A clock's strike train needs a wheel that does two jobs: it drives the next pinion eight times round for each turn, and it lifts the hammer once for each turn of that pinion.

From the front plate's inner face, the wheel's place is 4.4 to 5.2 mm. The next pinion has module 0.3 with its leaves set outward by 0.4 module. It spans 1.5 to 5.5 mm, 13.5 mm from the wheel's axis. The wheel sits on a brass collet with a 3.5 mm seat. The hammer's tail swings about an axis 14.7 mm away, is 5.8 mm long, and lies from 6.0 to 7.5 mm. At rest it points 18° to one side of the wheel's axis, and lifting turns it further away.

When the train is locked, the teeth bear about 0.7 N. Lifting the hammer takes about 0.3 N. The train starts and stops at every strike, so keep the wheel light. 300 a year.

Eight turns of the pinion and a 13.5 mm centre distance at module 0.3 give 80 teeth on 10 leaves. One lift for each pinion turn then means eight lifting pins.

At rest the tail's tip is 9.4 mm from the wheel's axis, so the pins stand on a 10.2 mm radius, where it catches them well. Their holes are 0.985 mm, for pressed 1 mm steel pins that stand out behind the wheel. This needs a deeper rim than the teeth alone would: 2.6 mm below the tooth roots, which leaves 0.8 mm of brass on both sides of each hole.

The rest is crossed out to four spokes 1.3 mm wide, to keep the inertia low. The wheel is 0.8 mm brass sheet. The blank is cut over size, its 3.5 mm bore reamed, the rim trued and the teeth hobbed on that bore, so that they run true. They are set inward by 0.4 module to suit the pinion.

CAD program (FreeCAD, mm):

```python
"""Pin wheel. Its front face is at z = 0, 4.4 mm from the front plate's inner face, and +z points away from that plate."""

from math import acos, cos, degrees, pi, radians, sin, tan
import FreeCAD as App
import Part
from FreeCAD import Vector


def polar(centre, radius, angle):
    return centre + Vector(radius * cos(radians(angle)), radius * sin(radians(angle)), 0)


O = Vector(0, 0, 0)
UNDER = 0.015
PIN_D = 1
PIN_HOLE = PIN_D - UNDER
SHIFT = 0.4
BACKLASH = 0.08
PIN_WHEEL = (80, 0.3)
LARGE_SEAT = 3.5
WHEEL_T = 0.8
HAMMER_PINS = 8
HAMMER_PIN_R = 10.2


def gear(size, shift, backlash=0, addendum=1):
    """The outline of a gear, with a tooth on +x."""
    n, module = size
    angle, tip = radians(20), module * (n / 2 + addendum + shift)
    root, base = tip - module * (addendum + 1.25), module * n / 2 * cos(angle)
    middle = (root + tip) / 2

    def flank(r, side, k):
        roll = acos(min(1, base / r))
        half = (pi / 2 + 2 * shift * tan(angle) - backlash / module) / n + tan(angle) - angle - tan(roll) + roll
        return polar(O, r, side * degrees(half) + 360 * k / n)

    outline = []
    for k in range(n):
        outline += [
            Part.Arc(flank(root, -1, k), flank(middle, -1, k), flank(tip, -1, k)).toShape(),
            Part.LineSegment(flank(tip, -1, k), flank(tip, 1, k)).toShape(),
            Part.Arc(flank(tip, 1, k), flank(middle, 1, k), flank(root, 1, k)).toShape(),
            Part.LineSegment(flank(root, 1, k), flank(root, -1, (k + 1) % n)).toShape(),
        ]
    return Part.Wire(outline)


def crossings(hub, rim, thickness, fillet_r=0.5):
    """The four openings between a wheel's spokes."""
    spokes = [
        Part.makeBox(3 * rim, 1.3, thickness, Vector(-1.5 * rim, -0.65, 0)),
        Part.makeBox(1.3, 3 * rim, thickness, Vector(-0.65, -1.5 * rim, 0)),
    ]
    ring = Part.makeCylinder(rim, thickness).cut(Part.makeCylinder(hub, thickness))
    openings = []
    for opening in ring.cut(spokes).Solids:
        corners = [e for e in opening.Edges if e.BoundBox.ZLength > thickness / 2]
        openings.append(opening.makeFillet(fillet_r, corners))
    return openings


size = PIN_WHEEL
hole = LARGE_SEAT
thickness = WHEEL_T
rim = 2.6
pins = HAMMER_PINS

openings = crossings(hole / 2 + 1.4, size[1] * (size[0] / 2 - 1.25 - SHIFT) - rim, thickness)
seat = Part.makeCylinder(hole / 2, thickness)
pin_holes = [
    Part.makeCylinder(PIN_HOLE / 2, thickness, polar(O, HAMMER_PIN_R, 360 * k / pins))
    for k in range(pins)
]

wheel = Part.Face(gear(size, -SHIFT, BACKLASH)).extrude(Vector(0, 0, thickness))
result = wheel.cut(openings + [seat] + pin_holes)
Part.show(result)
```
